A thin rod antenna hangs under each front arm of a quadcopter and needs something to hold it there. The same part should fit left and right arms.

Datum: the middle of the antenna's ferrule, which is 4 mm in diameter and 8 mm long and lies along y, parallel to the arm. The arm is a bar 11.2 mm wide and 8 mm thick. Its lower front edge runs parallel to the ferrule at x = 0.4, z = 4.5, with the bar behind (+x) and above; that edge has a 0.8 mm chamfer.

The rod weighs under 2 g and sticks out 109 mm, its ball tip included, with a bend of 5.5 degrees where it leaves the ferrule. The pilot turns it by hand to aim it, and it must then stay put through vibration and light brushes with grass. Small tools are affordable. Quantity: 20,000 a year.

The rod must turn by hand and then hold, which calls for a soft grip: TPU, injection moulded, with a bore of 3.75 mm on the 4 mm ferrule. A 0.5 mm chamfer at both mouths lets the ferrule start. The tube is 7.4 mm across and 8 mm long, the length of the ferrule.

An L-shaped saddle on top fits the arm's lower front edge. Its 2 mm lip rises 4 mm up the front face, and its foot reaches 4.5 mm under the arm, with the inner corner cut to match the chamfer. One cable tie round arm and holder pulls both faces home, so the arm needs no hole.

The part is the same from either end, so it serves both arms. The outside tapers by 0.6 degrees from the middle, where the mould parts, towards both ends. Whether the grip holds its aim through long vibration is to be tested.

The part in FreeCAD (millimetres):

```python
"""Rod holder. Its saddle takes the arm's lower front edge, either way round; its bore grips the rod's ferrule, which runs along y."""

import math
import FreeCAD as App
import Part
from FreeCAD import Vector

Z_ARM = 13
ARM_HALF, ARM_CHAMFER = 5.6, 0.8
ROD_V = -6
ROD_Z = Z_ARM - 4.5
FERRULE_D = 4
BORE_DRAFT = 0.6
SLEEVE_MOUTH = 0.5
HOLDER_D, HOLDER_L, HOLDER_GRIP = 7.4, 8, 0.25
SADDLE_LIP, SADDLE_FOOT, SADDLE_T = 4, 4.5, 2

edge, under, r = -ARM_HALF - ROD_V, Z_ARM - ROD_Z, (FERRULE_D - HOLDER_GRIP) / 2


def outline(y, inset):
    """The holder's closed outline at y, with every side moved in by inset."""
    k = inset * math.tan(math.radians(22.5))  # shift along a side at a 45 degree bend
    sleeve = HOLDER_D / 2 - inset
    round_r = 0.5 - inset

    # where the saddle's sloping underside and its back leave the sleeve
    c = edge + SADDLE_T - inset * math.sqrt(2)
    x_front = (c + math.sqrt(2 * sleeve**2 - c**2)) / 2
    x_back = edge - SADDLE_T + inset
    front = Vector(x_front, y, x_front - c)
    back = Vector(x_back, y, math.sqrt(sleeve**2 - x_back**2))

    # (x, z, corner radius)
    corners = [
        (edge + SADDLE_FOOT - inset, under - SADDLE_T + k, round_r),
        (edge + SADDLE_FOOT - inset, under - inset, round_r),
        (edge + ARM_CHAMFER - k, under - inset, 0),
        (edge - inset, under + ARM_CHAMFER - k, 0),
        (edge - inset, under + SADDLE_LIP - inset, round_r),
        (x_back, under + SADDLE_LIP - inset, round_r),
    ]
    points = [front] + [Vector(x, y, z) for x, z, _ in corners] + [back]

    edges = []
    last = front
    for i, (_, _, radius) in enumerate(corners, 1):
        p = points[i]
        if radius:
            a = (points[i - 1] - p).normalize()
            b = (points[i + 1] - p).normalize()
            half = a.getAngle(b) / 2
            t = radius / math.tan(half)
            middle = p + (a + b).normalize() * (radius / math.sin(half) - radius)
            start, end = p + a * t, p + b * t
            edges.append(Part.LineSegment(last, start).toShape())
            edges.append(Part.Arc(start, middle, end).toShape())
            last = end
        else:
            edges.append(Part.LineSegment(last, p).toShape())
            last = p
    edges.append(Part.LineSegment(last, back).toShape())
    edges.append(Part.Arc(back, Vector(0, y, -sleeve), front).toShape())
    return Part.Wire(edges)


draft = HOLDER_L / 2 * math.tan(math.radians(BORE_DRAFT))
holder = Part.makeLoft(
    [outline(-HOLDER_L / 2, draft), outline(0, 0), outline(HOLDER_L / 2, draft)], True, True)
holder = holder.cut(Part.makeCylinder(r, HOLDER_L, Vector(0, -HOLDER_L / 2, 0), Vector(0, 1, 0)))
mouths = [e for e in holder.Edges if isinstance(e.Curve, Part.Circle) and abs(e.Curve.Radius - r) < 0.01]
holder = holder.makeChamfer(SLEEVE_MOUTH, mouths)

result = holder
Part.show(result)
```
